The steering arm of a hand-guided truck is bare steel with a hinge that can pinch fingers. It needs a smooth casing in two halves, one each side, ideally identical.

Datum: hinge axis, arm's centre plane; distances run along the arm.

- Arm: tube 65 mm in diameter from 58 up; a plate 68 square, its corners rounded to 14, from 52 to 58; below it two cheeks, rounded to 42 mm about the hinge, outer faces 31.2 from the centre plane.
- M4 threads on each side: in the cheek at 26, in the tube at 135.
- Fixed ears between the cheeks swing through 80 degrees relative to the arm. Their horns reach about 60 mm from the hinge, and at each end of the swing one of them shuts against the plate's underside.
- A level base plate, round and 104 mm across, lies 44 mm below the hinge; the arm leans from 10 degrees off upright to level over it.
- The arm's head starts at 180, 86 mm wide and 82 deep.
- Knocks and a hand's weight, 100 N.
- 300 halves a year.

If the casing splits on the arm's centre plane and is alike front and back, one shape serves both sides, and one mould fills all 300. I choose PC-ABS for knocks, with 2.5 mm walls.

The section is an ellipse that changes along the arm. It swells to 55 mm each side over the hinge, narrows to about 40 on the tube, and ends at 179.5 just inside the head's outline. Front to back it stays about 43 mm from the centre line at most, so it clears the base plate when the arm is level. The lower end is open and rounded for the same reason.

Between the cheeks' outer faces the halves stay open, front and back, up to 52 mm, where the ears swing. So the halves alone do not keep fingers out of the hinge: each opening is 62.4 mm wide, the horns shut against the plate inside it, and the cheeks' bare rims stand up to 6.6 mm proud of the halves. A rigid wall there would strike the horns or the base plate, so a pleated rubber gaiter closes the hinge all round, from the halves at 90 mm to the base plate's rim. I ask it of the arm's designer, and no truck goes out without it. At the front it spans 126 mm with the arm upright and must fold to 38 with the arm level, in pleats at most 10 mm deep, as the truck's cover lies 17 mm under the lowered arm; at the back it must stretch to at least 230 mm, over the horn, so that the arm still comes down level. Seven pleats that fold outward give both: 10 mm deep at the front they hold 140 mm, and 17 deep at the back 238. In rubber 1.5 mm thick they fold solid at 21 mm.

A rib runs round the halves at 90 mm, about 2 mm high and 3 wide at the parting face, and fits a groove in the gaiter's neck. One tie holds the neck there, another the gaiter's foot on the base plate's 12 mm edge. The gaiter goes over the ears before the arm is hinged on; once the halves are screwed on, its neck stretches by a fifth to pass over their swell. Each screw sits in a well whose 2.5 mm floor rests directly on cheek or tube, so tightening does not bend the shell. The wells and the rib's sides taper by 1 degree to leave the mould.

The model, in CadQuery:

```python
"""Arm cover: one half, with the hinge axis along z, the arm along +y and the parting plane on z = 0."""

import math
import cadquery as cq

CLEAR = {3: 3.4, 4: 4.5, 5: 5.5, 6: 6.6, 8: 9, 10: 11, 12: 13.5, 16: 17.5}  # ISO 273 medium
EAR_GAP = 16
EAR_T = 12
ARM_CHEEK_X = EAR_GAP / 2 + EAR_T + 1.2
ARM_D = 65
ARM_S = (52, 58, 262)  # end plate's underside, tube's two ends; from the pivot
ARM_CHEEK_T = 10
KNUCKLE_R = 42
GAS_S = 160
ARM_COVER = ((-44, 47, 40), (0, 55, 43), (56, 50, 43), (105, 40.5, 38.5), (140, 39.5, 38), (179.5, 41, 39))  # sections: from the pivot, half width, half depth
ARM_COVER_WALL = 2.5
ARM_COVER_SCREWS = (26, 135)  # from the pivot, in cheek and tube
GAITER_RIB = (90, 45, 41.7)  # from the pivot, half width, half depth; about 2 proud of the cover
GAITER_RIB_W = 3  # at the parting plane


def tan(a):
    return math.tan(math.radians(a))


ARM_COVER_SEATS = list(zip((ARM_CHEEK_X + ARM_CHEEK_T, ARM_D / 2), ARM_COVER_SCREWS))


def arm_form(wall):
    """Half the arm's cover as a solid with its screw wells, so far inside its outer face."""
    r, top = KNUCKLE_R + 3 + wall, ARM_COVER[-1][0] - wall
    bottom = -KNUCKLE_R - wall
    sections = [
        cq.Workplane("XZ", origin=(0, s, 0)).ellipse(across - wall, deep - wall, rotation_angle=-90).val()
        for s, across, deep in ARM_COVER
    ]
    outline = (
        cq.Workplane("XY")
        .moveTo(-1, bottom)
        .lineTo(1, bottom)
        .tangentArcPoint((r, bottom + r - 1), relative=False)
        .lineTo(r, top)
        .lineTo(-r, top)
        .lineTo(-r, bottom + r - 1)
        .tangentArcPoint((-1, bottom), relative=False)
        .close()
        .extrude(ARM_D, taper=1)
    )
    form = cq.Workplane(obj=cq.Solid.makeLoft(sections)).intersect(outline)
    for seat, s in ARM_COVER_SEATS:
        well, low = 4.2 + wall, seat + ARM_COVER_WALL - wall
        depth = ARM_D - low
        form = form.cut(cq.Workplane(obj=cq.Solid.makeCone(well, well + depth * tan(1), depth, cq.Vector(0, s, low))))
    return form


cheek = ARM_COVER_SEATS[0][0]
middle, *section = GAITER_RIB

# holds the neck of the gaiter that closes the hinge
rib = (
    cq.Workplane("XZ", origin=(0, middle + 5, 0))
    .ellipse(*section, rotation_angle=-90)
    .extrude(10)
    .intersect(cq.Workplane("XY", origin=(0, middle, 0)).rect(2 * ARM_D, GAITER_RIB_W).extrude(ARM_D, taper=1))
)

# left open where the ears swing through
opening = (
    cq.Workplane("YZ")
    .polyline([(-ARM_D, 0), (ARM_S[0] + 1, 0), (ARM_S[0], cheek), (-ARM_D, cheek)])
    .close()
    .extrude(ARM_D, both=True)
    .edges("|X and >Z")
    .edges(">Y")
    .fillet(8)
)

tube = cq.Workplane("XZ", origin=(0, GAS_S, 0)).circle((ARM_D + 0.4) / 2).extrude(GAS_S - ARM_COVER[-1][0])

cover = arm_form(0).union(rib).cut(arm_form(ARM_COVER_WALL)).cut(opening).cut(tube)
for seat, s in ARM_COVER_SEATS:
    # Holes that widen toward the core.
    r = CLEAR[4] / 2
    hole = cq.Solid.makeCone(r + ARM_COVER_WALL * tan(0.6), r, ARM_COVER_WALL, cq.Vector(0, s, seat))
    cover = cover.cut(cq.Workplane(obj=hole))

result = cover
```
